This part closes a delivery robot's frame; posts for 50 kg stand on it. Datum: x from the middle, y from the wheel axis; mm.

- Supports below, level: M8 at (±100, -135), (±111, 135), (±111, 168); M6 at (±100, -97), (±100, -53).
- Posts above: M8 at (±100, -135), (±111, 135).
- Stops below: M6 at (±126, 38), each 700 N upward for a moment.
- Battery, 160 x 140, central: pad and plugs pass upward.
- Above, M4: shell (±154, ±40), (±154, ±125); cover (±132, ±105); battery clamp (±96, ±20). M3: lidar (±47, -137), (±47, -85); converter (127, -59), (127, 3).
- Circuit board: press-in standoffs, 4.2 holes, at (-27 ±56, 115 ±30).
- Grommets, 32 holes: (±69, -104), (±108, 84), (58, 120).
- Levers swing at |x| 138 to 162, behind y = 170.
- Indoors; 200 a year.

Posts stand directly over their supports, so their weight passes straight through. What bends this plate is a stop pushing up between the front and rear supports.

That push gives 700 x 91 x 97 / 188 = 33 N m. The strip beside the battery window is 78 mm wide, less a 6.6 and a 4 mm hole side by side. In 4 mm sheet it reaches about 183 MPa, under the 235 at which S235 yields. The same 4 mm holds more than five turns of an M4 thread, so brackets and covers need no nuts.

The plate is flat: laser-cut, then drilled and tapped. Its main part is 324 mm square, which leaves 8 mm outside the shell's screws. A tab 244 mm wide runs back to y = 178, over the rear supports and between the swinging levers.

The window is 168 x 148 mm, 4 mm clear of the battery all round. Holes for M8 and M6 are 9 and 6.6 mm, to take up the supports' tolerances.

The model, in CadQuery:

```python
"""Frame plate."""

import cadquery as cq

CLEAR = {3: 3.4, 4: 4.5, 5: 5.5, 6: 6.6, 8: 9}  # ISO 273 medium
STANDOFF_HOLE = 4.2


def pair(x, y):
    return [(-x, y), (x, y)]


def four(x, y, cx=0, cy=0):
    return [(cx + i * x, cy + j * y) for j in (-1, 1) for i in (-1, 1)]


CARRIER_X = 130
CARRIER_W = 32
REAR_ARM_W = 60
PIN_FLANGE_T = 2
BUSH_FLANGE_T = 2
TOWER = (20, 60)
TOWER_Y = -75
TOWER_SCREWS = [(0, -22), (0, 22)]
REAR_TOWER_BOLT_Y = 168
BUFFER_X = 126
BUFFER_Y = 38
CASTER_X = 155
PLATE_T = 4
FRAME, FRAME_TAB = 324, (244, 178)  # the tab lies on both rear towers: its width and its rear edge
COLUMN_X, POST_Y = 100, 135
LEDGE_SCREWS = four(154, 40) + four(154, 125)
MID_SPACERS = four(132, 105)
PIN_X, ARM_PIN_X = [x - width / 2 - BUSH_FLANGE_T - PIN_FLANGE_T for x, width in ((CARRIER_X, CARRIER_W), (CASTER_X, REAR_ARM_W))]
TOWER_X = PIN_X - TOWER[0] / 2
REAR_TOWER_X = ARM_PIN_X - TOWER[0] / 2
TOWERS, BUFFERS = pair(TOWER_X, TOWER_Y), pair(BUFFER_X, BUFFER_Y)
COLUMNS, REAR_POSTS, REAR_TOWER_BOLTS = pair(COLUMN_X, -POST_Y), pair(REAR_TOWER_X, POST_Y), pair(REAR_TOWER_X, REAR_TOWER_BOLT_Y)
POSTS = COLUMNS + REAR_POSTS
BATTERY_WINDOW = (168, 148)
CLAMP_SCREWS = four(96, 20)
POWER_AT = (-27, 115)
POWER_HOLES = four(56, 30)
POWER_STANDOFFS = [(POWER_AT[0] + x, POWER_AT[1] + y) for x, y in POWER_HOLES]
GROMMET_HOLE = 32
FRAME_GROMMETS = pair(69, -104) + pair(108, 84) + [(58, 120)]
CONVERTER_AT = (127, -28)
CONVERTER_SCREWS = [(0, -31), (0, 31)]
LIDAR_Y = -111
LIDAR_SPACERS = four(47, 26)


def shifted(points, at):
    return [(x + at[0], y + at[1]) for x, y in points]


CONVERTER_HOLES = shifted(CONVERTER_SCREWS, CONVERTER_AT)
TOWER_HOLES = [p for at in TOWERS for p in shifted(TOWER_SCREWS, at)]
FRAME_M4 = LEDGE_SCREWS + MID_SPACERS + CLAMP_SCREWS
FRAME_M3 = shifted(LIDAR_SPACERS, (0, LIDAR_Y)) + CONVERTER_HOLES


def rounded_plate(width, depth, radius, centered=(True, True, False)):
    return cq.Workplane("XY").box(width, depth, PLATE_T, centered=centered).edges("|Z").fillet(radius)


result = (
    rounded_plate(FRAME, FRAME, 12)
    .union(rounded_plate(*FRAME_TAB, 6, centered=(True, False, False)))
    .cut(rounded_plate(*BATTERY_WINDOW, 6))
    .pushPoints(POSTS + REAR_TOWER_BOLTS).circle(CLEAR[8] / 2).cutBlind(PLATE_T)
    .pushPoints(TOWER_HOLES + BUFFERS).circle(CLEAR[6] / 2).cutBlind(PLATE_T)
    .pushPoints(FRAME_GROMMETS).circle(GROMMET_HOLE / 2).cutBlind(PLATE_T)
    .pushPoints(POWER_STANDOFFS).circle(STANDOFF_HOLE / 2).cutBlind(PLATE_T)
    .pushPoints(FRAME_M4).circle(4 / 2).cutBlind(PLATE_T)
    .pushPoints(FRAME_M3).circle(3 / 2).cutBlind(PLATE_T)
)
```
